The back of a chrome mannequin robot opens for service through a hole 216 mm wide and 369 mm high with 8 mm corners, and the cover must continue the body's curved mirror skin; 20 a year. It fastens to the inner frame, while the skin round it stands on the deck and may sit up to 2 mm higher or lower. Heights count from the hole's lower edge and depths from the shoulder axis: M4 threads lie 62 mm either side at 237 mm height, on a face 35 mm behind the axis, and 40 mm either side at 359 mm, 8 mm behind it; an M3 thread lies in the middle at 81 mm, under the 2 mm sheet of the electronics tray, whose face is 25 mm in front of the axis. At the waist, where the body is narrower than 216 mm, the hole's sides end 5 mm behind the axis. A 40 mm fan sits inside, 50 mm off the middle at 167 mm height, and no printed piece may exceed 380 × 280 × 380 mm.

The skin is a free curve and only twenty are wanted, so a mould makes no sense. Sintered PA12, 3 mm thick and mirror coated, gives the same surface as the body around it. At 215 × 368 mm the cover leaves 0.5 mm of gap all round and fits the printer in one piece. Sintering scatters by about 0.3%, or 1.1 mm over this height, and the gaps above and below leave only 1 mm together; so each cover must be tried in its own hole, and its edges rubbed down where they touch, before it is coated.

Five hollow posts reach in from the skin to the frame's faces, at three different depths. Each ends in a 4 mm web under the screw's head, so short screws do and their heads vanish in the posts. The holes are upright slots with 2 mm of travel either way: the cover can be lined up with the skin before it is tightened.

Twelve slots of 44 × 4 mm, six on each side, let air pass. Together they open about 20 cm², more than the fan's own area, and they are too narrow for a finger.

CAD program (build123d, mm):

```python
"""Hatch, where it sits in the robot: z is the height above the ground, with the hole's lower edge at z = 975; y points to the back, with the shoulder axis at y = 12."""

import math
from bisect import bisect
from build123d import *
from OCP.BRepBuilderAPI import BRepBuilderAPI_MakeFace as MakeFace
from OCP.Geom import Geom_BSplineSurface
from OCP.TColgp import TColgp_Array2OfPnt as Array2OfPnt
from OCP.TColStd import TColStd_Array1OfInteger as Array1OfInteger, TColStd_Array1OfReal as Array1OfReal

SHOULDER_Y = 12
SHOULDER_Z = 1298
Y = Vector(0, 1, 0)
Z = Vector(0, 0, 1)
STANDING = (Align.CENTER, Align.CENTER, Align.MIN)
CLEARANCE = {2: 2.4, 2.5: 2.9, 3: 3.4, 4: 4.5, 5: 5.5, 6: 6.6, 8: 9, 10: 11}
COUNTERBORE = {2: 4.4, 2.5: 5.5, 3: 6.5, 4: 8, 5: 9.5, 6: 11, 10: 18}


def at(point, way=Z, across=None):
    """A place whose z points along way."""
    return Location(Plane(point, x_dir=across, z_dir=way))


def front_plane(y):
    """A sketch plane with x and z, at y; it extrudes toward -y."""
    return Plane.XZ.offset(-y)


def block(x, y, z, mode=Mode.ADD):
    """A box between two values on each axis."""
    with Locations(tuple(sum(pair) / 2 for pair in (x, y, z))):
        Box(*(abs(b - a) for a, b in (x, y, z)), mode=mode)


def boss(points, way, d, height, mode=Mode.ADD):
    with Locations(*(at(p, way) for p in points)):
        Cylinder(d / 2, height, align=STANDING, mode=mode)


WALL = 3
SEAM_FLANGE = 6
HIP_SEAM = 950
NECK_SEAM = 1412
CROWN = 1636
SHOULDER_FACE = 132
TRUNK = [(740, 0, 4, -6, 6, 2), (765, 0, 40, -26, 24, 2), (785, 0, 72, -62, 56, 2), (820, 0, 106, -85, 76, 2.1), (860, 0, 128, -100, 80, 2.2), (905, 0, 139, -106, 74, 2.3),
         (950, 0, 135, -110, 60, 2.3), (985, 0, 130, -113, 49, 2.3), (1008, 0, 122, -112, 43, 2.3), (1032, 0, 110, -109, 40, 2.3), (1058, 0, 107, -107, 41, 2.3),
         (1105, 0, 113, -107, 56, 2.3), (1155, 0, 121, -102, 76, 2.4), (1205, 0, 126, -90, 90, 2.5), (1255, 0, 126, -69, 93, 2.6), (1300, 0, 122, -43, 85, 2.6),
         (1335, 0, 114, -25, 75, 2.4), (1358, 0, 95, -19, 69, 2.1), (1380, 0, 64, -20, 65, 2), (1404, 0, 46, -23, 62, 2), (1435, 0, 42, -28, 59, 2), (1480, 0, 39, -30, 52, 2), (1540, 0, 30, -20, 40, 2)]
BUST = ((63, -74, 1187), (57, 56, 54))
SHOULDER_CAP = ((128, SHOULDER_Y, SHOULDER_Z), (95, 50, 52))
SKULL_CENTRE, SKULL_HALF, SKULL_LEAN = (0, -4, 1558), (73, 80, 78), 20
JAW_LENGTH, JAW_TAPER = 150, 0.13
BROW_ROOT, BROW_RISE, EYE_DEPTH = 1494, 50, 10
NAVEL_Z, NOTCH_Z = 1006, 1322
HATCH_WIDTH, HATCH_BOTTOM, HATCH_TOP, HATCH_GAP = 216, 975, 1344, 0.5  # the tray and the shoulder frame come out through it
SHELL_FLOAT = 2  # the shells stand on the deck; their screws on the frame float this far up and down


def bell(v, width):
    return math.exp(-(v / width) ** 2)


def ramp(v, start, end):
    """0 at start, 1 at end, with smooth ends."""
    t = min(max((v - start) / (end - start), 0), 1)
    return t * t * (3 - 2 * t)


def blend(a, b, fillet):
    """Joins two distances with a fillet."""
    h = max(fillet - abs(a - b), 0) / fillet
    return min(a, b) - h ** 3 * fillet / 6


def row_at(rows, z):
    """The section at height z, on a smooth curve through the rows."""
    z = min(max(z, rows[0][0]), rows[-1][0])
    k = min(bisect(rows, z, key=lambda r: r[0]), len(rows) - 1)
    p, a, b, q = rows[max(k - 2, 0)], rows[k - 1], rows[k], rows[min(k + 1, len(rows) - 1)]
    h = b[0] - a[0]
    t = (z - a[0]) / h
    s, e = t * (1 - t) ** 2 * h / (b[0] - p[0]), t * t * (t - 1) * h / (q[0] - a[0])
    return [a[i] + (b[i] - a[i]) * t * t * (3 - 2 * t) + s * (b[i] - p[i]) + e * (q[i] - a[i]) for i in range(1, len(a))]


def off_rows(rows, x, y, z):
    """How far a point lies outside a body that is given by its sections."""
    middle, half, front, back, n = row_at(rows, z)
    deep = (back - front) / 2
    return ((abs((x - middle) / half) ** n + abs((y - front - deep) / deep) ** n) ** (1 / n) - 1) * (half + deep) / 2


def off_swell(swell, x, y, z):
    centre, half = swell
    return (math.hypot(*((v - c) / h for v, c, h in zip((x, y, z), centre, half))) - 1) * min(half)


def off_head(x, y, z):
    """An egg that leans to a pointed chin, with a hollow under each brow and the nose ridge left between them."""
    lean, dy, dz = math.radians(SKULL_LEAN), y - SKULL_CENTRE[1], z - SKULL_CENTRE[2]
    across, along = dy * math.cos(lean) - dz * math.sin(lean), dy * math.sin(lean) + dz * math.cos(lean)
    slim = 1 - JAW_TAPER * min(min(along, 0) ** 2 / JAW_LENGTH ** 2, 1.2)
    egg = (math.hypot(x / SKULL_HALF[0] / slim, across / SKULL_HALF[1] / slim, along / (SKULL_HALF[2] if along > 0 else JAW_LENGTH)) - 1) * SKULL_HALF[0]
    ridge = math.hypot(x, 2.5) - 2.5
    brow = BROW_ROOT + BROW_RISE * (1 - math.exp(-ridge / 13)) - 4 * ramp(x, 35, 70)
    face = ramp(y, -15, -45)
    hollow = EYE_DEPTH * ramp(z, brow + 2, brow - 12) * ramp(z, 1415, 1510) * (1 - math.exp(-ridge / 7)) * ramp(x, 68, 28)
    return egg + face * (hollow - 7 * bell(x, 20) * bell(z - 1480, 45))


def off_body(x, y, z):
    """How far a point lies outside the mannequin's skin."""
    x = abs(x)
    d = off_rows(TRUNK, x, y, z) + max(z - TRUNK[-1][0], 0)
    if z < 1140:
        front = ramp(y, -40, -80)
        d += front * (4.5 * bell(x, 6) * bell(z - NAVEL_Z, 8) + 2 * bell(x, 10) * bell(z - 1070, 45) + 2.5 * bell(x - 58, 16) * bell(z - 1040, 50) * ramp(z, 1140, 1110))
    if 1090 < z < 1420:
        d = blend(d, off_swell(BUST, x, y, z), 12 + 60 * ramp(z, 1175, 1265) * ramp(x, -5, 55))
        d = blend(d, off_swell(SHOULDER_CAP, x, y, z), 30)
        collar = z - NOTCH_Z - 0.16 * x
        d += ramp(y, 15, -10) * (4 * bell(x, 11) * bell(z - NOTCH_Z - 5, 11) - 3 * bell(collar, 8) * ramp(x, 6, 22) * ramp(x, 125, 80) + 3 * bell(collar - 17, 9) * bell(x - 55, 24))
    d += 4 * bell(x, 16) * bell(z - 1150, 130) * ramp(y, 0, 30)  # the furrow of the back
    d += max(x - SHOULDER_FACE - 4, 0) ** 2 / 12 * ramp(z, 1100, 1200)  # the shoulder runs out just past its flat face
    return blend(d, off_head(x, y, z), 8 + 20 * ramp(y, -25, 20)) if z > 1360 else d


def outline(off, centre, tilt, aspect, count, wall=0.0, planar=False):
    """Points on the skin round centre, in a plane that dips forward by tilt; with wall, the same inside the shell."""
    points, dip = [], math.radians(tilt)
    for k in range(count):
        turn = 2 * math.pi * k / count
        turn += 0.3 * math.sin(turn)  # more points at the front
        way = Vector(aspect * math.sin(turn), math.cos(turn) * math.cos(dip), math.cos(turn) * math.sin(dip)).normalized()
        ray = list(zip(centre, way))
        inner = 0
        while off(*(c + (inner + 8) * w for c, w in ray)) < 0:
            inner += 8
        outer = inner + 8
        for _ in range(9):
            middle = (inner + outer) / 2
            inner, outer = (middle, outer) if off(*(c + middle * w for c, w in ray)) < 0 else (inner, middle)
        x, y, z = (c + inner * w for c, w in ray)
        normal = Vector(0, 0, 0)
        if wall:
            normal = Vector(off(x + 4, y, z) - off(x - 4, y, z), off(x, y + 4, z) - off(x, y - 4, z), off(x, y, z + 4) - off(x, y, z - 4)).normalized()
            if planar:
                up = Vector(0, -math.sin(dip), math.cos(dip))
                normal -= up * normal.dot(up)
                normal /= max(normal.dot(normal), 0.4)
        points.append(Vector(x, y, z) - normal * wall)
    return points


def skinned(rings):
    """A smooth solid with flat ends, on rings of control points."""
    count, around = len(rings), len(rings[0])
    net = Array2OfPnt(1, around, 1, count)
    for j, ring in enumerate(rings, 1):
        for i, point in enumerate(ring, 1):
            net.SetValue(i, j, point.to_pnt())
    knots, repeats = [Array1OfReal(1, n) for n in (around + 1, count - 2)], [Array1OfInteger(1, n) for n in (around + 1, count - 2)]
    for knot, repeat in zip(knots, repeats):
        for k in range(1, knot.Length() + 1):
            knot.SetValue(k, k)
            repeat.SetValue(k, 4 if knot is knots[1] and k in (1, count - 2) else 1)
    side = Face(MakeFace(Geom_BSplineSurface(net, *knots, *repeats, 3, 3, True, False), 1e-7).Face())
    ends = [Face(Wire([edge])) for edge in side.edges() if edge.is_closed]
    return Solid(Shell([side, *ends])).fix()


LAYOUT = [(940, -22, 0, 1.5, 5), (1010, -33, 0, 1.5, 4), (1090, -28, 0, 1.4, 5), (1140, -20, 0, 1.3, 3), (1220, -5, 0, 1.3, 4), (1290, 15, 0, 1.9, 4), (1350, 22, 3, 2.1, 1.4),
          (1398, 24, 20, 1.1, 3), (1440, 18, 31, 0.9, 2.5), (1470, 10, 30, 0.8, 2), (1520, 0, 20, 0.85, 2.5), (1570, 0, 10, 0.9, 3), (1615, 0, 2, 0.9, 2), (1640, -4, 0, 0.9, 0.3)]


def heights(layout, bottom, top, stride=1):
    found = [bottom]
    while found[-1] < top:
        found.append(found[-1] + stride * row_at(layout, found[-1])[3])
    return [bottom + (z - bottom) * (top - bottom) / (found[-1] - bottom) for z in found]


def body_ring(z, wall=0.0, planar=True, count=96):
    y, tilt, aspect, _ = row_at(LAYOUT, z)
    return outline(off_body, (0, y, z), tilt, aspect, count, wall, planar)


def body_loft(bottom, top, wall=0.0):
    """The skin between two heights, or the room inside it."""
    levels = heights(LAYOUT, bottom, top, 2 if wall else 1.3)
    return skinned([body_ring(z, wall, z in (levels[0], levels[-1]), 56 if wall else 96) for z in levels])


HATCH_SCREWS = [(x, z) for z, half in ((1212, 62), (1334, 40)) for x in (half, -half)]
HATCH_FOOT = (0, 1056)
HATCH_VENTS = [(x, z) for x in (45, -45) for z in range(1128, 1180, 10)]


def torso(bottom, *bosses):
    """The hollow body from a height up to the neck; bosses: their end faces, the way to the wall, and their diameter."""
    with BuildPart() as room:
        add(body_loft(bottom + SEAM_FLANGE, NECK_SEAM - SEAM_FLANGE, WALL))
        block((WALL - SHOULDER_FACE, SHOULDER_FACE - WALL), (-200, 200), (HIP_SEAM, CROWN), Mode.INTERSECT)
        for points, way, d in bosses:
            boss(points, way, d, 90, Mode.SUBTRACT)
    with BuildPart() as shell:
        add(body_loft(bottom, NECK_SEAM))
        block((-SHOULDER_FACE, SHOULDER_FACE), (-200, 200), (HIP_SEAM, CROWN), Mode.INTERSECT)
        add(room.part, mode=Mode.SUBTRACT)
    return shell.part


def hatch_outline(gap):
    with BuildSketch(front_plane(SHOULDER_Y + 5 + gap)) as sketch:
        with Locations((0, (HATCH_BOTTOM + HATCH_TOP) / 2)):
            RectangleRounded(HATCH_WIDTH - 2 * gap, HATCH_TOP - HATCH_BOTTOM - 2 * gap, 8 - gap)
    return sketch.sketch


SPINE = 40
SPINE_Y = -35
BEAM_BACK = 47
TIE_W = 16
HATCH_SEATS = [(x, BEAM_BACK if z < SHOULDER_Z else SHOULDER_Y + TIE_W / 2, z) for x, z in HATCH_SCREWS]
TRAY_T = 2
HATCH_FOOT_SEAT, HATCH_WEB = (HATCH_FOOT[0], SPINE_Y + SPINE / 2 + TRAY_T, HATCH_FOOT[1]), 4

whole = torso(HIP_SEAM, (HATCH_SEATS, Y, 15), ([HATCH_FOOT_SEAT], Y, 13))
with BuildPart() as hatch:
    add(whole)
    extrude(hatch_outline(HATCH_GAP), -120, mode=Mode.INTERSECT)
    boss([HATCH_FOOT_SEAT], Y, 13, SHOULDER_Y + 5 + HATCH_GAP - HATCH_FOOT_SEAT[1])
    for seats, d in ((HATCH_SEATS, 4), ([HATCH_FOOT_SEAT], 3)):
        for x, y, z in seats:
            for start, width in ((y, CLEARANCE[d] + 0.3), (y + HATCH_WEB, COUNTERBORE[d])):
                with BuildSketch(front_plane(start)):
                    with Locations((x, z)):
                        SlotCenterToCenter(2 * SHELL_FLOAT, width, rotation=90)
                extrude(amount=-90, mode=Mode.SUBTRACT)
    with BuildSketch(front_plane(SHOULDER_Y)):
        with Locations(HATCH_VENTS):
            SlotOverall(44, 4)
    extrude(amount=-120, mode=Mode.SUBTRACT)

result = hatch.part
```
